We need the end piece that joins a robot's upper-arm tube to a joint housing. Datum: your end shoulder, 115 mm across, z = 0, with the tube toward −z.

The tube is 85 mm outside and 77 inside. It starts at z = −22 and is welded to you. The housing's flange meets you at z = 6.75. Its annulus, 37 to 45 mm in radius, has 18 evenly spaced V hollows, 1.5 deep, with flanks at 30° to the face; one has a floor 4 mm wide, as a key. A split clamp pulls both flanges together. It needs a ridge 90 mm across and 2.5 wide up to the joint plane, a 30° flank behind it, and a neck of 84.

Expect 190 Nm in bending or twist when a brake slips. Wires with plugs pass from the housing's 74 mm bore into the tube. Indoor workshop use; 8,000 a year.

The piece has to widen from 85 to 115 mm, carry 190 Nm and weld to an aluminium tube. I turn it from thick 6061-T6 tube, which already has most of the hole, and mill the teeth once it is welded.

A spigot 10 mm long and 76.8 mm across centres the tube during welding. At the seam the tube section sees 190 Nm / 19,700 mm³ = 10 MPa in bending, so the softened weld zone is no concern. Radii of 6 and 5 mm blend the cone into its two rims, and 1 mm fillets ease the clamp neck.

The flange face stands 0.2 mm back from the joint plane and the teeth stop 0.3 mm above the hollows' floors. So the flanks seat first and take up all play. Seventeen teeth at a mean radius of 41 mm carry 190 Nm with 270 N each. The eighteenth is 3 mm wider for a hollow that is 4 mm wider, so it keys the angle without bearing.

The model, in FreeCAD:

```python
"""Upper flare."""

import math
import FreeCAD as App
import Part
from FreeCAD import Vector


def tan(angle):
    return math.tan(math.radians(angle))


LEAD_IN = 0.5  # chamfer on bores, spigots and shaft ends
EDGE_BREAK = 0.3  # chamfer on the cut edges that a hand meets
WIDE_BAND = 13.5
FLANK, TEETH, HOLLOW, TOOTH, FACE_GAP = 30, 18, 1.5, 1.2, 0.2  # face teeth
KEY_TOOTH = 3
RIDGE_IN, NECK_IN, BORE_IN, RIDGE, NECK_ROOT = 12.5, 15.5, 20.5, 2.5, 1  # flange radii under the outside, the ridge's width and the neck's fillets
PARTING = WIDE_BAND / 2
UPPER_R = 42.5
FLARE_RIM = 4
UPPER_FLARE = 18
FLARE_RUNOUT = 4
FLARE_ROOT = 6
FLARE_EDGE = 5
TUBE_BORE_R, TUBE_SPIGOT = 38.5, 10


def corners(points):
    """The (r, z) corners of a profile; a third number at a corner is its chamfer."""
    out = []
    for k, (r, z, *size) in enumerate(points):
        if not size:
            out.append((r, z))
            continue
        for other in (points[k - 1], points[(k + 1) % len(points)]):
            share = size[0] / math.dist((r, z), other[:2])
            out.append((r + (other[0] - r) * share, z + (other[1] - z) * share))
    return out


def profile(points, rounds=()):
    """A half section to revolve about Z; rounds are ((r, z), radius)."""
    outline, radii = corners(points), dict(rounds)
    edges, ends = [], []
    for k, corner in enumerate(outline):
        near = (outline[k - 1], corner, outline[(k + 1) % len(outline)])
        before, here, after = [Vector(x, 0, z) for x, z in near]
        if corner not in radii:
            ends.append((here, here))
            continue
        radius = radii[corner]
        back, ahead = (before - here).normalize(), (after - here).normalize()
        half = back.getAngle(ahead) / 2
        start = here + back * (radius / math.tan(half))
        end = here + ahead * (radius / math.tan(half))
        middle = here + (back + ahead).normalize() * (radius / math.sin(half) - radius)
        edges.append(Part.Arc(start, middle, end).toShape())
        ends.append((start, end))
    for k in range(len(ends)):
        edges.append(Part.LineSegment(ends[k - 1][1], ends[k][0]).toShape())
    return Part.Face(Part.Wire(Part.sortEdges(edges)[0]))


def turned(points, rounds=()):
    return profile(points, rounds).revolve(Vector(0, 0, 0), Vector(0, 0, 1), 360)


def ridge_outline(r, face):
    """Neck, flank and ridge of a clamp flange, from its shoulder at z = 0 up to its face."""
    foot = PARTING - RIDGE - (NECK_IN - RIDGE_IN) * tan(FLANK)
    return [(r - NECK_IN, 0), (r - NECK_IN, foot), (r - RIDGE_IN, PARTING - RIDGE), (r - RIDGE_IN, face)]


def neck_fillets(r):
    return [(corner, NECK_ROOT) for corner in ridge_outline(r, PARTING)[:2]]


def tooth_gaps(r, inner):
    """The space between the teeth on a clamp flange; the tooth on +x is wider and keys the connection."""
    bottom, top = PARTING - FACE_GAP, PARTING + TOOTH
    teeth = []
    for k in range(TEETH):
        root, tip = [(HOLLOW - z) / tan(FLANK) + KEY_TOOTH / 2 * (k == 0) for z in (-FACE_GAP, TOOTH)]
        section = [(-root, bottom), (root, bottom), (tip, top), (-tip, top), (-root, bottom)]
        face = Part.Face(Part.makePolygon([Vector(inner - 1, y, z) for y, z in section]))
        tooth = face.extrude(Vector(r - inner, 0, 0))
        teeth.append(tooth.rotated(Vector(0, 0, 0), Vector(0, 0, 1), 360 * k / TEETH))
    disc = Part.makeCylinder(r - RIDGE_IN + 1, top - bottom, Vector(0, 0, bottom))
    return disc.cut(teeth)


def flare_outside(r, tube_r, length):
    """From the spigot in the tube up to the shoulder at z = 0, and its blends."""
    seam, spigot, root, edge = -length - FLARE_RUNOUT, TUBE_BORE_R - 0.1, (tube_r, -length), (r, -FLARE_RIM)
    return [(spigot, seam - TUBE_SPIGOT, LEAD_IN), (spigot, seam), (tube_r, seam), root, edge, (r, 0, EDGE_BREAK)], [(root, FLARE_ROOT), (edge, FLARE_EDGE)]


r = 57.5
tube_r = UPPER_R
length = UPPER_FLARE

(outside, blends), bore = flare_outside(r, tube_r, length), r - BORE_IN
end = turned([(bore, outside[0][1]), *outside, *ridge_outline(r, PARTING + TOOTH), (bore, PARTING + TOOTH)], blends + neck_fillets(r))
end = end.cut(tooth_gaps(r, bore))

result = end
Part.show(result)
```
